A toy robot of 0.6 kg rolls indoors on two wheels, and this piece gives each wheel its grip on hard floors. A child fits it by hand, without glue, to a rigid rim 76 mm across and 20 mm wide; on each side, from 6.2 to 8.8 mm off the rim's middle plane, the rim has a channel whose floor is 73.2 mm across. The axle runs 47 mm above the floor, each wheel carries about 3 N and drives with up to 0.07 N m at up to 119 rpm, the robot often turns on the spot, and 100,000 are needed a year.

The axle height sets the outside at 94 mm. I mould it in TPE, which grips like rubber and needs no curing at this volume.

Two beads drop into the rim's channels. They are 72.0 mm across inside, so they stay stretched by 1.2 mm, or 1.7 %, on the 73.2 mm floor. The drive asks 70 N mm / 36.6 mm = 1.9 N of grip there, to be tested. Going over the 76 mm lip stretches a bead by 5.6 %, which a child can manage.

The tyre is hollow, with a 2.8 mm wall at the crown, so it is light and gives a little. Its tread is an arc that falls 5.5 mm to each shoulder, so it touches near the middle and scrubs little in a turn. Four rows of twelve slanted slots, up to 0.7 mm deep, make the pattern.

The mould parts at the crown round a floating core. Both plates draw back first, so the warm tyre can stretch off the core.

The part in FreeCAD (millimetres):

```python
"""Tyre. A hollow motorcycle tyre with slashed tread; its beads are 2 % under size, and snap over the rim's lips into their channels."""

import FreeCAD as App
import Part
from FreeCAD import Vector

GAP = 0.1
TYRE_D, TYRE_W, TYRE_WALL, TREADS = 94, 24, 2.8, 12
RIM_D = 76
RIM_W = 20
BEAD_D, BEAD_Z, BEAD_STRETCH = 73.2, (6.2, 8.8), 1.2          # the seat of the tyre's beads, their span from the middle
Y = Vector(0, 1, 0)
Z = Vector(0, 0, 1)

crown, shoulder, seat, half = TYRE_D / 2, TYRE_D / 2 - 5.5, (BEAD_D - BEAD_STRETCH) / 2, TYRE_W / 2
clear, (inner, outer) = RIM_D / 2 + GAP, BEAD_Z
wall = [(shoulder, half), (shoulder - 1.2, half), (clear + 0.2, RIM_W / 2), (clear, outer), (seat, outer), (seat, inner), (clear, inner), (shoulder + 0.2, half - 4.2)]

tread = Part.Arc(Vector(shoulder, 0, -half), Vector(crown, 0, 0), Vector(shoulder, 0, half)).toShape()
upper = Part.makePolygon([Vector(r, 0, z) for r, z in wall])
inside = Part.Arc(Vector(shoulder + 0.2, 0, half - 4.2), Vector(crown - TYRE_WALL, 0, 0), Vector(shoulder + 0.2, 0, 4.2 - half)).toShape()
lower = Part.makePolygon([Vector(r, 0, -z) for r, z in reversed(wall)])
profile = Part.Face(Part.Wire([tread] + upper.Edges + [inside] + lower.Edges))
part = profile.revolve(Vector(0, 0, 0), Z, 360)

slash = Part.makeBox(18, 1.1, 2, Vector(-9, -0.55, 0))
first, last = tread.FirstParameter, tread.LastParameter
cuts = []
for along, slant, phase, deep in ((0.36, 22, 0.1, 0.6), (0.64, -22, 0.6, 0.6), (0.17, 38, 0.45, 0.7), (0.83, -38, 0.95, 0.7)):
    u = first + along * (last - first)
    at, way = tread.valueAt(u), tread.tangentAt(u)
    face = App.Placement(at, App.Rotation(Y, way, Y.cross(way), "ZXY"))
    groove = face * App.Placement(Vector(0, 0, -deep), App.Rotation(Z, slant))
    for k in range(TREADS):
        turn = App.Placement(Vector(0, 0, 0), App.Rotation(Z, 360 * (k + phase) / TREADS))
        cuts.append(slash.transformed((turn * groove).toMatrix()))

result = part.cut(cuts).removeSplitter()
Part.show(result)
```
